A milk bowl empties through a soft rubber seat in its floor. I need the plug that opens and shuts it, turned by hand from above the milk.

Datum: the underside of the bowl's floor at the seat. The seat has a tapered bore, 1:10, which is 20 across at height 18 and narrows downward to 14 below the datum. Milk enters it from one side through an 8 mm hole at height 7.5, and leaves through a 10 mm hole in the middle of its bottom.

A quarter turn must take it from shut to fully open, and the user should see which it is. It has to stay where it is put, seal by itself, and pull out for washing. Turning it must not drag an empty bowl round.

The milk stands up to 149 above the datum, and the bowl's rim is at 175. A 6 mm notch in the rim shows which way the inlet faces. Milk at 40 °C, food contact. 10,000 a year.

With a side inlet and a bottom outlet, a hollow plug with one side port is enough. In line with the inlet, milk falls through the plug; a quarter turn away, the port faces plain rubber.

The taper is 0.1 a side larger than the seat. That light squeeze seals it and holds the setting. It ends 12 below the datum, 2 short of the seat's floor, so it wedges on the taper before it can bottom. The port is 8 across, like the inlet, and the bore is 14.6.

The handle's underside is at 149, level with the highest milk, and its top at 156 stays under the rim. It is 64 long and pointed at one end, directly above the port, so it shows where the opening faces: when it points to the rim's notch, the tap is open. A cross-shaped stem, 16 wide with 4 mm webs, joins it to the plug without a thick section.

I injection mould it in PP. One unsplit sleeve forms the taper, so no parting line crosses the seal.

The part in CadQuery (millimetres):

```python
"""Tap plug."""

import cadquery as cq

SEAT_H = 18
PORT_D = 8
PORT_Z = 7.5
TAP_D, TAP_L, TAP_BORE, TAP_GRIP, TAP_H, HANDLE_L, HANDLE_H = 20, 30, 14.6, 0.1, 156, 64, 7  # the handle stands over the highest milk
TAP_STEM_W, TAP_STEM_T = 16, 4
TAP_TAPER = 1 / 10
PLUG_END = SEAT_H - TAP_L
PLUG_PORT = cq.Plane(origin=(5, 0, PORT_Z), xDir=(0, 1, 0), normal=(1, 0, 0))


def outline(*points):
    """A sketch through corners (u, v), or (u, v, fillet radius)."""
    corners = [p[:2] for p in points]
    sketch = cq.Sketch().polygon(corners + corners[:1])
    for u, v, radius in (p for p in points if len(p) == 3):
        sketch = sketch.reset().vertices(cq.selectors.NearestToPointSelector((u, v, 0))).fillet(radius)
    return cq.Workplane("XZ").placeSketch(sketch.reset())


def tap_radius(z):
    return TAP_D / 2 - (SEAT_H - z) * TAP_TAPER / 2


end, top, arm = PLUG_END, SEAT_H + 2, HANDLE_L / 2
plug = outline(
    (tap_radius(end) + TAP_GRIP, end), (tap_radius(top) + TAP_GRIP, top, 1), (0, top + 1),
    (0, top - 1.5), (TAP_BORE / 2 - 0.3, top - 2, 1), (TAP_BORE / 2, end),
).revolve(360, (0, 0, 0), (0, 1, 0))

neck, w, t = TAP_H - HANDLE_H, TAP_STEM_W / 2, TAP_STEM_T / 2
handle = (
    outline((-w, top), (w, top), (w, neck, 4), (arm - 9, neck, 4), (arm, neck + HANDLE_H / 2, 1.5), (arm - 9, TAP_H, 4),
            (-arm, TAP_H, 3), (-arm, neck, 3), (-w, neck, 4))
    .extrude(t, taper=3)
    .mirror("XZ", union=True)
)
rib = (
    outline((-t, top - 0.2), (t, top - 0.2), (t, TAP_H - 3), (-t, TAP_H - 3))
    .extrude(w, taper=1.5)
    .mirror("XZ", union=True)
)
port = cq.Workplane(PLUG_PORT).circle(PORT_D / 2).extrude(TAP_D)

result = plug.union(handle).union(rib).cut(port)
```
